The straight body of a saxophone meets its U-shaped bow end to end. A ring over the joint has to hold and seal it. The datum is the joint plane.

- Body end: 52.0 mm outside, shrinking by 1 mm in 16.8 mm away from the joint.
- Bow end: 52.0 mm outside, growing to 52.6 mm over 8 mm.
- The two ends stand 0.2 mm apart.
- The ring is soldered to both tubes. Later repairs may need the joint opened and closed again.
- The bow and bell hang from it: allow 25 N, about 100 mm to one side of the body's axis.
- It must hold 0.025 bar.
- It is in plain view, and hands and clothes rub on it.
- 600 a year.

Both tubes taper, and in opposite senses from the ring's point of view. On the body side a straight 52.1 mm bore slips over the end. The body shrinks inside it, so the gap opens from 0.05 mm at the joint to 0.27 mm at the edge. That is wide for solder to creep into, so it is fed in at that edge until it stands full all round. On the bow side the tube grows, so the bore widens to 52.8 mm at the edge; a straight bore would jam on the 52.6 mm tube.

The ring is 15 mm wide, 7.5 mm on each tube. That gives π × 52 × 7.5 = 1,225 mm² of solder a side, and a straight pull of 25 N puts only 0.02 MPa on it. The weight hangs about 100 mm to one side, which adds 25 × 100 / (π × 26² × 7.5) = 0.16 MPa where it pulls hardest. Even 0.18 MPa in all is little for soft solder. The width is there for sealing and alignment more than for strength.

The outside has a raised bead at each edge, 1.6 mm proud of the tube, and a finer one inside it. Between them the wall is still about 0.8 mm at its thinnest. The outer corner of the bead at each edge is rounded to 0.4 mm, because a square one would catch on hands and clothes and soon lose its silver.

It is turned from C360 brass tube, which wastes far less metal than bar, and silver plated.

The part in CadQuery (millimetres):

```python
"""Body band. A beaded ring over a joint; its bore widens toward +z."""

import cadquery as cq

BODY_RADIUS = 26
BAND_WIDTH = 15
GAP = 0.05  # round the tube at the joint, filled by solder
BEAD_CORNER = 0.4  # hands and clothes rub on the outer corner at each edge


def band_outline(r):
    edge, bead = BAND_WIDTH / 2, [(1.6, 0), (1.6, 1), (1.1, 1.5), (1.1, 3.5), (1.4, 3.8), (1.4, 4.4), (1.1, 4.7)]
    return [(r + proud, edge - z) for proud, z in bead] + [(r + proud, z - edge) for proud, z in bead[::-1]]


r = BODY_RADIUS
profile = [(r + GAP, -BAND_WIDTH / 2), (r + GAP, 0), (r + 0.4, BAND_WIDTH / 2), *band_outline(r)]

result = cq.Workplane("XZ").polyline(profile).close().revolve(360, (0, 0, 0), (0, 1, 0))
result = result.faces("|Z").edges(cq.selectors.RadiusNthSelector(-1)).fillet(BEAD_CORNER)
```
